Keyed to a 63.5 mm shaft with a 15.88 mm square key, this part centres a toothed sleeve and drives it with 5,700 N·m while tilting up to 0.5°. From the mid-plane between two such parts, the inner face stands at 3.175 mm and the shaft ends at 3.175 to 9.525 mm. The sleeve has 56 tooth spaces of module 2 and 20°, with tips at 108.8 mm and roots at 116.07 mm diameter; the mesh is centred at 18.2 mm. After 2 mm of outward float, a washer of 105 to 115 mm diameter at 30.2 mm must stop the part against 16.2 kN. A seal lip, 91.8 mm free, is pushed on from the outer end and runs on a 93 mm diameter near 33.6 mm. The part may reach 82 mm. The shop's gear cutter moves only in straight lines, and 3,000 are made a year.

The key sets the material. It pushes with 5,700 / 0.0349 = 163 kN, about 350 MPa on its flank, so I take quenched and tempered 42CrMo4 bar, turned and then hobbed. The bore is 63.46 mm for a shrink fit. A counterbore 6.35 mm deep lets the furthest shaft end still fill the bore.

The tooth band is 20 mm wide. Its flanks are crowned to R500, so 0.5° of tilt moves the contact only 4.4 mm from mid-face; five straight passes approximate the arc. The tips are spherical, 116 mm across, and centre the sleeve at any tilt. The nose (105 mm) and the barrel (93 mm) lie under the 107 mm roots, which lets the hob run out.

A 22° taper spreads the seal's lip. It also thins the wall over the keyway from 7 mm to about 1 mm at the outer face, which is the weak spot.

The model, in build123d:

```python
"""Hub. Z runs outward from its inner face, so the brief's places, taken from the mid-plane, are 3.175 mm greater."""

from math import acos, cos, pi, radians, sin, sqrt, tan
from build123d import *

SHAFT_D = 2.5 * IN
BORE_D = SHAFT_D - 0.04  # shrink fit
KEY_W = 5 / 8 * IN
KEY_TOP = sqrt(SHAFT_D**2 - KEY_W**2) / 2 + KEY_W / 2 + 0.2
KEY_FILLET = 0.8  # takes a key with broken corners
MODULE, TEETH, PRESSURE_ANGLE = 2, 56, 20
FACE_W, BACKLASH, ROOT_FILLET = 20, 0.3, 0.6
CROWN_R = 500  # the arc of the hub's flanks along the face
PITCH_D = MODULE * TEETH
TIP_D = PITCH_D + 2 * MODULE
ROOT_D = PITCH_D - 2.5 * MODULE
TOOTH_W = pi * MODULE / 2
TOOTH_STEP = 360 / TEETH
HUB_L, BARREL_D = 71, 93
TAPER_L, TAPER_ANGLE, HUB_EDGE_R = 9.5, 22, 3
EDGE_BREAK = 0.5
NOSE_D, NOSE_L = 105, 5
RECESS_D, RECESS_L = BARREL_D, IN / 4
TOOTH_CHAMFER, BAND_FILLET = 1, 1.5
BAND_END = NOSE_L + FACE_W
BAND_MID = NOSE_L + FACE_W / 2
BAND_END_D = sqrt(TIP_D**2 - (FACE_W - 2 * TOOTH_CHAMFER) ** 2)
HUB_END_D = BARREL_D - 2 * TAPER_L * tan(radians(TAPER_ANGLE))


def flank(d, width, turn=0):
    """Point at diameter d on the upper involute flank of a tooth that is centred on the angle turn."""
    pressure = radians(PRESSURE_ANGLE)
    roll = acos(PITCH_D * cos(pressure) / d)
    angle = radians(turn) + width / PITCH_D + tan(pressure) - pressure - tan(roll) + roll
    return d / 2 * cos(angle), d / 2 * sin(angle)


def between_flanks(inner_d, outer_d, width, turn=0):
    """The face between an involute flank and its mirror image in the x axis."""
    upper = [flank(d, width, turn) for d in (inner_d, (inner_d + outer_d) / 2, outer_d)]
    lower = [(x, -y) for x, y in upper]
    with BuildSketch() as shape:
        with BuildLine():
            ThreePointArc(upper)
            Line(upper[-1], lower[-1])
            ThreePointArc(lower)
            Line(lower[0], upper[0])
        make_face()
    return shape.sketch


def corner(sketch, x, y):
    return sketch.vertices().sort_by_distance((x, y, 0))[0]


def make_tooth_gap():
    """One gap between the hub's teeth; it widens toward both ends, which crowns the flanks."""
    sections = []
    for z in (-FACE_W / 2, 0, FACE_W / 2):
        thinning = z**2 / CROWN_R
        gap = between_flanks(ROOT_D, TIP_D + 1, TOOTH_W - BACKLASH - thinning, -TOOTH_STEP / 2)
        with BuildSketch(Plane.XY.offset(BAND_MID + z)) as section:
            add(gap)
            fillet(section.vertices().group_by(Axis.X)[0], ROOT_FILLET)
        sections.append(section.sketch.face())
    with BuildPart() as cutter:
        loft(sections)
    return cutter.part


gap = make_tooth_gap()
tip_start = (BAND_END_D / 2, NOSE_L + TOOTH_CHAMFER)
tip_end = (BAND_END_D / 2, BAND_END - TOOTH_CHAMFER)
with BuildPart() as hub:
    with BuildSketch(Plane.XZ) as wall:
        with BuildLine():
            ThreePointArc(tip_start, (TIP_D / 2, BAND_MID), tip_end)  # spherical tips
            Polyline(tip_end, (BAND_END_D / 2 - TOOTH_CHAMFER, BAND_END), (BARREL_D / 2, BAND_END),
                     (BARREL_D / 2, HUB_L - TAPER_L), (HUB_END_D / 2, HUB_L), (BORE_D / 2, HUB_L),
                     (BORE_D / 2, RECESS_L), (RECESS_D / 2, RECESS_L), (RECESS_D / 2, 0), (NOSE_D / 2, 0),
                     (NOSE_D / 2, NOSE_L), (BAND_END_D / 2 - TOOTH_CHAMFER, NOSE_L), tip_start)
        make_face()
        fillet(corner(wall, HUB_END_D / 2, HUB_L), HUB_EDGE_R)
        fillet(corner(wall, BARREL_D / 2, BAND_END), BAND_FILLET)
        chamfer([corner(wall, BORE_D / 2, HUB_L), corner(wall, BORE_D / 2, RECESS_L),
                 corner(wall, RECESS_D / 2, 0), corner(wall, NOSE_D / 2, 0)], EDGE_BREAK)
    revolve(axis=Axis.Z)
    with PolarLocations(0, TEETH, TOOTH_STEP / 2):
        add(gap, mode=Mode.SUBTRACT)
    with BuildSketch():
        RectangleRounded(KEY_TOP, KEY_W, KEY_FILLET, align=(Align.MIN, Align.CENTER))
    extrude(amount=HUB_L, mode=Mode.SUBTRACT)

result = hub.part
```
